1,500 a year of the uppermost plank in a low garden wall, under its cap. The wall stands between two posts 2,960 mm apart.

Heights are from the paving. The plank below has a tongue 16 mm thick from 745 to 767 mm, and this plank rests on it. Above comes a cap with a groove, 16.8 mm wide at its mouth, whose floor must rest on this plank at 916 mm; the cap's lips reach down to 891 mm. At each post a channel takes the plank's end: 22.5 mm wide inside, 27 mm deep, its floor 3 mm from the post, with screw heads 3.5 mm proud of that. A screw through each channel and the cap must also hold this plank, 906 mm up and 20 mm from the post, from the inner side.

Wind presses with 0.5 kN/m² on the 149 mm row. It stands in rain and sun, -15 to +45 °C, and one person should lift it easily.

A long, light, stiff board with a constant section is a job for a hollow extrusion: 6063-T6, sawn, drilled in a jig and powder coated.

It is 21.5 mm thick, with 1.8 mm walls. Over 2,940 mm the wind bends it with 80 Nm, which gives about 15 MPa and 18 mm of sag. It weighs 5.4 kg.

At the bottom a groove 22 mm deep takes the tongue below, so the plank rests on a web at the groove's floor and its lips shed rain outside the joint. Beads narrow the mouth to 16.8 mm, which guides the 16 mm tongue with 0.4 mm a side. At the top its own tongue has the same size and a tapered lead-in, and rises to 916 mm for the cap.

Each end stops 10 mm from the post, with 3.5 mm left to the screw heads; 40 K of warming needs 1.4 mm. The screws tie both ends to the channels, where round 5.2 mm holes would leave a 4.2 mm screw only 0.5 mm each way. The channels' designer is therefore asked for slots before the wall is made: 5.2 mm high, 8 mm long and centred 20 mm from the post, which leave 1.9 mm. The screws are driven only until their heads touch, so that they can slide. A 3.3 mm pilot in the tongue, 10 mm from each end, takes the cap's screw.

CAD program (FreeCAD, mm):

```python
"""Top side plank. Z starts at its lower edge, 745 above the paving, and X at its end, 10 from the post; +Y is the inner side."""

import FreeCAD as App
import Part
from FreeCAD import Vector

DEPTH = 2960
PILOT = 3.3
PLANK, PLANK_T, PLANK_WALL, SEAM = 149, 21.5, 1.8, 6
TONGUE, TONGUE_T, BEAD_GAP, BEAD_H, LEAD_IN = 22, 16, 16.8, 2.3, (0.6, 3)  # a sliding fit
CAP_SCREW_Z = 12
CHANNEL_W = 28.5
CHANNEL_T = 3
END_GAP, PLANK_SCREW_X = 10, 20
SIDE_PLANK = DEPTH - 2 * END_GAP

STACK_Y = (CHANNEL_W - PLANK_T) / 2 - CHANNEL_T  # the planks lie against the leg that is screwed


def both_sides(*half):
    return [*half, *[(-x, y) for x, y in reversed(half)]]


FACE, INSIDE = PLANK_T / 2, PLANK_T / 2 - PLANK_WALL


def groove_lip(inside, low=0):
    """Half of a groove. The bead at its mouth guides a tongue."""
    return [(inside, TONGUE), (inside, low + BEAD_H), (BEAD_GAP / 2, low + BEAD_H), (BEAD_GAP / 2, low + BEAD_H / 2), (inside, low), (FACE, low)]


def extrude_profile(points, length):
    wire = Part.makePolygon([Vector(0, y, z) for y, z in [*points, points[0]]])
    return Part.Face(wire).extrude(Vector(length, 0, 0))


length = SIDE_PLANK

shoulder, neck, top = PLANK - SEAM, TONGUE_T / 2, PLANK + TONGUE
step = FACE - neck
outer = both_sides(*groove_lip(INSIDE), (FACE, shoulder), (neck, shoulder + step), (neck, top - LEAD_IN[1]), (neck - LEAD_IN[0], top))
hollow = both_sides((INSIDE, TONGUE + PLANK_WALL), (INSIDE, shoulder - PLANK_WALL / 2), (neck - PLANK_WALL, shoulder + step - PLANK_WALL / 2),
                    (neck - PLANK_WALL, top - PLANK_WALL))
part = extrude_profile(outer, length).cut(extrude_profile(hollow, length))

# Holes on the axes of the screws
screw_x = PLANK_SCREW_X - END_GAP
holes = [
    Part.makeCylinder(PILOT / 2, 9, Vector(x, CHANNEL_W / 2 - STACK_Y, PLANK + CAP_SCREW_Z), Vector(0, -1, 0))
    for x in (screw_x, length - screw_x)
]

result = part.cut(holes)
Part.show(result)
```
